An air cylinder hangs by its upper head from a small plate that stands above a shelf. We need the supports between the two, one on either side of the cylinder.

Datum: the cylinder's axis at the shelf's top face. The small plate's underside is 155 mm up; the plate measures 170 mm across and 120 mm deep. The cylinder's head is 110 mm square and hangs between the supports. It passes down through an opening in the shelf that reaches 57 mm to either side of the axis.

The cylinder pushes a load upwards, so it pulls down on the small plate with up to 5 kN. The supports are joined permanently at both ends. That makes 20 a year, kept indoors.

The force is small and straight down, so two flat uprights are enough. Each is S235 flat bar, 100 × 12 mm, sawn to 155 mm and welded to shelf and plate.

Half of 5 kN on 100 × 12 mm is about 2 MPa. The thickness is there for easy welding and for stiffness against knocks, not for strength.

The legs stand with their middles 70 mm from the axis. Their inner faces are then at 64 mm, 9 mm clear of the cylinder's head and 7 mm back from the edge of the opening. Their outer faces are at 76 mm, which leaves 9 mm of the top plate for a weld. The 100 mm width leaves 10 mm at the front and back of the plate in the same way.

The part in CadQuery (millimetres):

```python
"""Stool leg, drawn lying flat: its height runs along x, its width along y and its thickness up z.
The origin is the middle of one broad face, not the brief's datum."""

import cadquery as cq

RIB = 12
PLATE = 20
HEAVY = 25
Z_RANGE = (-500, 1000)
SHELF_Z = 4400
RAM_Z = 1670
RAM_LENGTH = 3580
RAM_TOP = RAM_Z + RAM_LENGTH
PISTON_SPARE = 80
ROD_THREAD = 40
ROD_SHOULDER = 51
FLOAT_L = 57
FLOAT_GRIP = 28
ROD_END = ROD_SHOULDER + PISTON_SPARE - Z_RANGE[0] + ROD_THREAD
CYLINDER_Z = RAM_TOP + HEAVY - FLOAT_L + FLOAT_GRIP - ROD_END
STOOL_LEG = (CYLINDER_Z - SHELF_Z - PLATE, 100, RIB)

result = cq.Workplane("XY").box(*STOOL_LEG, centered=(True, True, False))
```
